Design the lever that turns a servo's output into the pull of a link. Links attach with M3 screws at 15.5 or 19 mm from the axis. When the servo stalls at 4.41 N m, the pull is 232 N at 19 mm or 285 N at 15.5 mm, across the lever in its own plane.

The shaft end is the datum. Below it the shaft has a spline with 25 grooves of 90 degrees, 5.9 mm over the tips and 5.24 mm at the roots, at full depth for 2.85 mm. An M3 thread in the shaft's end takes a screw 6 mm long with a 5.5 mm head, which clamps the lever. The servo's case has a boss 13.2 mm across, 3.3 mm below the shaft end, and the lever sweeps over it through 270 degrees without touching.

It works outdoors, in mud and water. We supply one with every servo, 5,000 a year.

At the hub's edge, 4 mm from the axis, the pull at 19 mm bends the arm most, with 232 x 15 = 3,480 N mm. An arm 2.2 mm thick and 9.2 mm wide there sees about 115 MPa, far below the yield of 7075-T6. The arm tapers from a 5 mm radius at the hub to 3 mm at the tip, as the moment falls.

The spline needs more depth than the arm has, so a boss 8 mm across brings the hub to 4.2 mm. The socket is 2.8 mm deep, within the full grooves, and its teeth bear roughly 100 MPa at stall. A 1.4 mm web above it takes the clamping screw, which then enters the shaft by 4.6 mm. The hub ends 0.5 mm above the case's boss.

The socket has 0.01 mm of play and a coned mouth to find the spline. I mill the horn, broach the socket and anodise it against the weather. A shallow ring groove marks the hub's top.

The model, in CadQuery:

```python
"""Horn. Origin on the axis, in the upper face."""

import math
import cadquery as cq

LEAD_IN = 0.3
SPLINE_TEETH = 25
SPLINE_D = 5.9
SPLINE_ROOT_D = 5.24
HORN_THREAD_D = 3
HORN_HUB_R, HORN_TIP_R, HORN_T, HORN_CHAMFER = 5, 3, 2.2, 0.4
HORN_HOLES, HORN_SCREW_HOLE = (15.5, 19), 3.2
HORN_GROOVE_D, HORN_GROOVE_W, HORN_GROOVE_ANGLE = 8, 0.5, 60
HORN_BOSS_D, HORN_H, HORN_WEB = 8, 4.2, 1.4


def polar(radius, degrees, x=0):
    return x + radius * math.cos(math.radians(degrees)), radius * math.sin(math.radians(degrees))


def spline_outline(play):
    """Corners of the spline's section, grown by play; a groove lies on +x."""
    root, tip = SPLINE_ROOT_D / 2 + play * math.sqrt(2), SPLINE_D / 2 + play
    half_groove = 45 - math.degrees(math.asin(root / tip / math.sqrt(2)))
    return [polar(r, 360 * k / SPLINE_TEETH + a) for k in range(SPLINE_TEETH) for r, a in ((tip, -half_groove), (root, 0), (tip, half_groove))]


def turned(profile):
    """A half section from (diameter, z) corners, revolved about z."""
    return cq.Workplane("XZ").polyline([(d / 2, z) for d, z in profile]).close().revolve(360, (0, 0, 0), (0, 1, 0))


def drill_point(d, angle=140):
    return d / 2 / math.tan(math.radians(angle / 2))


def horn_outline():
    lean = math.degrees(math.asin((HORN_HUB_R - HORN_TIP_R) / HORN_HOLES[-1]))
    hub, tip = ([polar(r, k * (90 - lean), x) for k in (1, -1)] for r, x in ((HORN_HUB_R, 0), (HORN_TIP_R, HORN_HOLES[-1])))
    return (
        cq.Workplane("XY")
        .moveTo(*hub[0])
        .threePointArc((-HORN_HUB_R, 0), hub[1])
        .lineTo(*tip[1])
        .threePointArc((HORN_HOLES[-1] + HORN_TIP_R, 0), tip[0])
        .close()
    )


HORN_GROOVE_DEPTH = drill_point(HORN_GROOVE_W, HORN_GROOVE_ANGLE)
HORN_SOCKET_PLAY, HORN_SOCKET_PILOT, HORN_SOCKET_MOUTH = 0.01, 5.4, SPLINE_D + LEAD_IN

boss = cq.Workplane("XY").circle(HORN_BOSS_D / 2).extrude(-HORN_H)
groove = turned([(HORN_GROOVE_D - HORN_GROOVE_W, 0), (HORN_GROOVE_D + HORN_GROOVE_W, 0), (HORN_GROOVE_D, -HORN_GROOVE_DEPTH)])

# socket for the 25T servo spline
socket_plane = cq.Workplane("XY", origin=(0, 0, -HORN_H))
pilot = socket_plane.circle(HORN_SOCKET_PILOT / 2).extrude(HORN_H - HORN_WEB, combine=False)
socket = (
    cq.Workplane("XY", origin=(0, 0, -HORN_H))
    .polyline(spline_outline(HORN_SOCKET_PLAY))
    .close()
    .extrude(HORN_H - HORN_WEB)
    .union(pilot)
)
mouth = turned([(0, -HORN_H), (HORN_SOCKET_MOUTH, -HORN_H), (0, HORN_SOCKET_MOUTH / 2 - HORN_H)])

result = (
    horn_outline()
    .extrude(-HORN_T)
    .faces(">Z")
    .edges()
    .chamfer(HORN_CHAMFER)
    .union(boss)
    .cut(groove)
    .pushPoints([(0, 0)])
    .hole(HORN_SCREW_HOLE)
    .pushPoints([(x, 0) for x in HORN_HOLES])
    .hole(HORN_THREAD_D)
    .cut(socket)
    .cut(mouth)
)
```
